A ball bearing, 20 × 52 × 15, carries the last bevel gear in a robot's head. Something must keep its outer ring from leaving its bore.
- The bearing's face lies flush with a flat machined iron face, which reaches out to 122 mm diameter round the 52 mm bore.
- The bevel gear pushes the bearing outward with up to 300 N.
- The inner ring and a gear shaft up to 26 mm thick turn in the middle and must stay free.
- In front, a gearbox turns slowly. It leaves a round space 80 mm across and 4 mm deep over the iron face.
- Gearbox grease surrounds everything.
- One per robot, 300 robots a year.

Only 4 mm of depth is free, so this is a flat ring of 3 mm S235, laser-cut, with its screws sunk flush. That leaves 1 mm to the turning gearbox.

The hole is 45 mm, which laps the bearing's outer ring by 3.5 mm and stays well away from the inner ring and shaft. The outside is a 76 mm square with its corners rounded to 37 mm, so nearly a circle. It measures 76.8 mm at most, across the screws, inside the 80 mm space.

Four countersunk M3 screws on a 64 mm circle share the 300 N, 75 N each. They stand 6 mm outside the bearing's bore, where the iron can be tapped. The countersinks are 1.7 mm deep, so plain metal remains beneath them. The grease protects the steel, and it needs no coating.

The model, in build123d:

```python
"""Bearing retainer."""

import math
from dataclasses import dataclass
from build123d import *

PITCH = {3: 0.5, 4: 0.7, 5: 0.8, 6: 1, 8: 1.25, 10: 1.5, 12: 1.75, 16: 2, 20: 2.5, 24: 3}  # ISO 261
CLEARANCE = {3: 3.4, 4: 4.5, 5: 5.5, 6: 6.6, 8: 9, 10: 11, 12: 13.5, 16: 17.5, 20: 22}  # ISO 273
COUNTERBORE = {5: 10, 6: 11, 8: 15, 10: 18, 12: 20, 16: 26}  # DIN 974
SUNK_HEAD = {3: (6.72, 2)}  # ISO 10642
PLUGS = {10: (1, 8), 12: (1.5, 10), 16: (1.5, 10), 20: (1.5, 10)}  # DIN 906: pitch, length
CENTRE = ((0, 0),)
LEAD_IN = 0.5
EDGE_BREAK = 0.5  # on cut edges that a hand can meet


def sign(side):
    return 1 if side[0] == "+" else -1


def polar(radius, angle, centre=(0, 0)):
    return centre[0] + radius * math.cos(math.radians(angle)), centre[1] + radius * math.sin(math.radians(angle))


def circle(d, count, first=0, centre=(0, 0)):
    return tuple(polar(d / 2, first + 360 * k / count, centre) for k in range(count))


def oblong(u0, u1, v0, v1, r=0):
    return (u0, v0, r), (u1, v0, r), (u1, v1, r), (u0, v1, r)


def square(size, centre=(0, 0), r=0):
    return oblong(centre[0] - size / 2, centre[0] + size / 2, centre[1] - size / 2, centre[1] + size / 2, r)


@dataclass(frozen=True)
class Cut:
    """Machined features, entered from one side at a level: "drill", "tap", "ream", "bore" (with a boring head), "flat" (a counterbore),
    "sink" (a hole countersunk to `inner`), "seat" (a cored bore, its floor open inside `inner`), "face" (a ring, or an outline)
    or "mouth" (the edge of a bore, broken on the mill). A `broken` hole has its edge broken in the jig."""
    kind: str
    side: str
    level: float
    d: float = 0
    depth: float = 0
    points: tuple = CENTRE
    inner: float = 0
    outline: tuple = ()
    sharp: bool = False
    fine: bool = False
    broken: bool = False

    @property
    def pitch(self):
        return PLUGS[self.d][0] if self.fine else PITCH[self.d]

    @property
    def lead(self):
        return LEAD_IN * (self.d > 30 and self.depth > 2 and self.kind != "bore" and not self.sharp)

    def at(self, depth):
        return self.level - sign(self.side) * depth

    @property
    def drill(self):
        """Diameter and depth of the drilled hole."""
        return (self.d - self.pitch, self.depth + 2 * self.pitch) if self.kind == "tap" else (self.d, self.depth)


@dataclass(frozen=True)
class Screws:
    """Screws entered from one side. Cap heads bear at `level`, `sunk` below the face; countersunk heads lie flush with `level`. `grip` is what they clamp."""
    size: int
    length: int
    side: str
    level: float
    grip: float
    points: tuple
    sunk: float = 0
    counterbore: float = 0

    def through(self, depth=None):
        hole = Cut("drill", self.side, self.level, CLEARANCE[self.size], (depth or self.grip) + 0.5, self.points)
        bore = Cut("flat", self.side, hole.at(-self.sunk), self.counterbore or COUNTERBORE[self.size], self.sunk, self.points) if self.sunk else None
        return (bore, hole) if bore else (hole,)

    def tapped(self):
        depth = math.ceil(self.length - self.grip + 1.5 * PITCH[self.size])
        return Cut("tap", self.side, self.level - sign(self.side) * self.grip, self.size, depth, self.points)


J6_BEARING_FACE, RETAINER_D, RETAINER_T = -135, 76, 3
BEARING_RETAINER, RETAINER_BORE = square(RETAINER_D, r=RETAINER_D / 2 - 1), 45
BEVEL_RETAINER_SCREWS = Screws(3, 8, "-x", J6_BEARING_FACE - RETAINER_T, RETAINER_T, circle(64, 4, 45))
RETAINER_HOLES = Cut("sink", "+z", RETAINER_T, CLEARANCE[3], RETAINER_T + 1, BEVEL_RETAINER_SCREWS.points, SUNK_HEAD[3][0])


def spot(axis, at, level):
    u, v = at[:2]
    return Vector({"x": (level, u, v), "y": (u, level, v), "z": (u, v, level)}[axis[-1]])


def way(side):
    return spot(side, (0, 0), sign(side))


def frame(side, level=0, at=(0, 0), turn=0):
    """A plane whose z points to that side, and whose x lies at an angle across the axis."""
    return Plane(spot(side, at, level), spot(side, polar(1, turn), 0), way(side))


def outline(corners):
    with BuildSketch() as sketch:
        with BuildLine():
            Polyline([c[:2] for c in corners], close=True)
        make_face()
        for u, v, radius in (c for c in corners if len(c) > 2 and c[2]):
            fillet(sketch.vertices().sort_by_distance((u, v, 0))[0], radius)
    return sketch.sketch.face()


def spun(axis, corners, at=(0, 0), mode=Mode.ADD):
    """A half section of (radius, level) corners, revolved about an axis."""
    with BuildPart(mode=Mode.PRIVATE) as ring:
        revolve(Plane.XZ * outline(corners), Axis.Z)
    solid = frame("+" + axis, 0, at).location * ring.part
    if mode != Mode.PRIVATE:
        add(solid, mode=mode)
    return solid


def machine(*cuts):
    tools = []
    for cut in (c for c in cuts if c.kind != "face"):
        r, (drill, deep) = cut.d / 2, cut.drill
        if cut.kind in ("bore", "flat", "seat"):
            section = [(0, 0), *([(r + cut.lead, 0)] if cut.lead else []), (r, -cut.lead), (r, -cut.depth), (0, -cut.depth)]
        elif cut.kind == "mouth":
            section = [(0, 5), (r + EDGE_BREAK + 5, 5), (r, -EDGE_BREAK), (0, -EDGE_BREAK)]
        elif cut.kind == "sink":
            section = [(0, 0), (cut.inner / 2, 0), (r, r - cut.inner / 2), (r, -cut.depth), (0, -cut.depth)]
        else:
            core = [(drill / 2, -cut.depth), (drill / 2, -deep)] if cut.kind == "tap" else []
            mouth = [(0, 1), (r + EDGE_BREAK + 1, 1), (r, -EDGE_BREAK)] if cut.broken else [(0, 0), (r, 0)]
            section = [*mouth, (r, -cut.depth), *core, (0, -deep - drill / 2 * math.tan(math.radians(31)))]
        tool = spun("z", section, mode=Mode.PRIVATE)
        tools += [place(cut.side, cut.level, at) * tool for at in cut.points]
    if tools:
        add(tools, mode=Mode.SUBTRACT)


def blank_of(corners, *holes):
    """A flat blank; each set of holes is (diameter, places)."""
    with BuildSketch() as blank:
        add(outline(corners))
        for d, points in holes:
            with Locations(*points):
                Circle(d / 2, mode=Mode.SUBTRACT)
    return blank.sketch


def place(side, level=0, at=(0, 0), turn=0):
    return frame(side, level, at, turn).location


def bearing_retainer_blank():
    return blank_of(BEARING_RETAINER, (RETAINER_BORE, CENTRE))


with BuildPart() as retainer:
    extrude(bearing_retainer_blank(), RETAINER_T, dir=(0, 0, 1))
    machine(RETAINER_HOLES)

result = retainer.part
```
